Lower half of a hand-held plug that joins five air tubes to a console. Datum: the shoulder where grip meets nose, x toward the hose; the halves meet on the axis.
- Console cup: 50.4 by 18.4 mm with round ends, 16.6 mm deep. The nose touches its floor at x = -18. At x = -7 a sprung ridge, 6 mm wide, reaches to 8.3 mm from the axis.
- Spigot plate: 46.1 by 14.1 by 2.5 mm, right behind the nose's face; its spigots need 38.4 by 6.4 mm.
- Hose boot: neck 47.8 by 15.8 mm, 2.1 mm long, then a collar 49.7 by 17.7 by 2 mm inside the plug. The boot is 54 by 22 mm outside and starts at x = 40.
- The upper half has pilot holes for 2.2 mm screws at x = 28, y = ±17.

Unplugging takes up to 60 N. 3,000 a year.

Pulling the plug loads the chain from grip to nose, so spigot plate and boot are trapped between the halves, not glued. The half is moulded in ABS with 2 mm walls in the grip.

The nose is 50 by 18 mm, which leaves 0.2 mm round it in the cup. Across it runs a groove 0.9 mm deep, so the ridge drops in with 0.2 mm to spare; its sloped flank lets the ridge climb out. The nose's face, 1.8 mm thick, and a rib behind it hold the spigot plate in a 2.7 mm slot. At the back, a 2 mm wall closes on the boot's neck with 0.2 mm of squeeze each side, behind the collar.

Eight shallow grooves give the fingers a hold; 1.3 mm of wall remain under them. The screw heads sink into 4.6 mm counterbores and seat 2 mm from the seam, so a 9.5 mm screw reaches 7.5 mm into the upper half.

CAD program (FreeCAD, mm):

```python
"""Plug bottom, drawn upside down: the seam lies on z = 0, and +z points down, away from the upper half."""

import math
import FreeCAD as App
import Part
from FreeCAD import Vector

DRAFT = 1  # of moulded faces, degrees


def tan(degrees):
    return math.tan(math.radians(degrees))


PLUG_L = 40
PLUG_W = 54
PLUG_H = 22
PLUG_T = 2
NOSE_L, NOSE_STEP, NOSE_T, NOSE_MOUTH = 18, 2, 1.8, (41, 11.8)  # it sits in the socket's cup, so no side load reaches the spigots
DETENT_AT = 11
DETENT_DEEP = 0.7
DETENT_BACK = 55  # degrees to the plug's axis; it would lock itself at a friction of 0.7
GROOVES, GROOVE_FROM, GROOVE_PITCH, GROOVE = 8, 5, 4.2, (1.6, 0.7)
PLUG_SCREWS = [(28, -17), (28, 17)]
PLUG_CLEAR = 2.5
PLUG_BORE = 4.6
INSERT_T = 2.5


def stadium(x, width, height):
    """A slot-shaped section stood across the x axis."""
    r = height / 2
    side = width / 2 - r
    return Part.Face(Part.Wire([
        Part.LineSegment(Vector(x, -side, -r), Vector(x, side, -r)).toShape(),
        Part.Arc(Vector(x, side, -r), Vector(x, side + r, 0), Vector(x, side, r)).toShape(),
        Part.LineSegment(Vector(x, side, r), Vector(x, -side, r)).toShape(),
        Part.Arc(Vector(x, -side, r), Vector(x, -side - r, 0), Vector(x, -side, -r)).toShape(),
    ]))


def profile_face(points, y):
    """A face from (x, z) points, on the plane at y."""
    corners = [Vector(x, y, z) for x, z in points]
    return Part.Face(Part.makePolygon(corners + corners[:1]))


def taper(d, height, at, angle=DRAFT):
    """A boss or a cored hole of diameter d at its base; with a positive angle it widens along +z."""
    return Part.makeCone(d / 2, d / 2 + height * tan(angle), height, at)


def plug_section(x, inset):
    return stadium(x, PLUG_W - 2 * inset, PLUG_H - 2 * inset)


def plug_slab(x0, x1, inset=-1):
    """The plug's section from x0 to x1, above its seam; both ends lean in for draft."""
    lean, high = (PLUG_H / 2 + 2) * tan(DRAFT / 2), PLUG_H / 2 + 2
    slab = profile_face([(x0, 0), (x1, 0), (x1 - lean, high), (x0 + lean, high)], -PLUG_W)
    slab = slab.extrude(Vector(0, 2 * PLUG_W, 0))
    return slab.common(plug_section(x0 - 1, inset).extrude(Vector(x1 - x0 + 2, 0, 0)))


def plug_outside():
    """Half of the nose and the ribbed body, which meet at x = 0."""
    face, notch, deep = -NOSE_L, DETENT_AT - NOSE_L, DETENT_DEEP + 0.2
    rings = [(face - 1, NOSE_STEP + 0.6), (face, NOSE_STEP + 0.6), (face + 1, NOSE_STEP),
             (notch - 0.3 - deep / tan(DETENT_BACK), NOSE_STEP), (notch - 0.3, NOSE_STEP + deep), (notch + 0.4, NOSE_STEP + deep), (notch + 1.8, NOSE_STEP), (-0.2, NOSE_STEP), (0, 0),
             *[(GROOVE_FROM + n * GROOVE_PITCH + k * GROOVE[0] / 2, GROOVE[1] * (k == 0)) for n in range(GROOVES) for k in (-1, 0, 1)], (PLUG_L + 1, 0)]
    side = (PLUG_W - PLUG_H) / 2
    profile = profile_face([(face - 1, 0), *[(x, PLUG_H / 2 - inset) for x, inset in rings], (PLUG_L + 1, 0)], side)
    flank = profile.revolve(Vector(0, side, 0), Vector(-1, 0, 0), 90)
    middle = profile.extrude(Vector(0, -2 * side, 0))
    body = middle.fuse([flank, flank.mirror(Vector(0, 0, 0), Vector(0, 1, 0))]).removeSplitter()
    return body.common(plug_slab(face, PLUG_L))


def plug_half():
    """The nose's face and a rib take the spigot plate between them; the rear wall grips the boot's neck, behind its collar."""
    seat, inside = NOSE_T - NOSE_L, NOSE_STEP + NOSE_T
    half = plug_outside()
    half = half.cut(plug_slab(seat, seat + INSERT_T + 0.2, inside))
    half = half.cut(plug_slab(seat + INSERT_T + 1.7, 2 * PLUG_T, inside))
    half = half.cut(plug_slab(PLUG_T, PLUG_L - PLUG_T, PLUG_T))
    half = half.cut(stadium(0, *NOSE_MOUTH).extrude(Vector(-NOSE_L - 1, 0, 0)))
    half = half.cut(plug_section(PLUG_L / 2, PLUG_T + 1.3).extrude(Vector(PLUG_L, 0, 0)))
    return half.removeSplitter()


def plug_counterbores():
    return [taper(PLUG_BORE, PLUG_H / 2, Vector(x, y, PLUG_T)) for x, y in PLUG_SCREWS]


bosses = [taper(PLUG_BORE + 2.4, PLUG_H / 2 - 1.5, Vector(x, y, 0)) for x, y in PLUG_SCREWS]
holes = [Part.makeCylinder(PLUG_CLEAR / 2, PLUG_T, Vector(x, y, 0)) for x, y in PLUG_SCREWS]

bottom = plug_half().fuse(bosses).removeSplitter()
bottom = bottom.cut(holes)
bottom = bottom.cut(plug_counterbores())

result = bottom.removeSplitter()
Part.show(result)
```
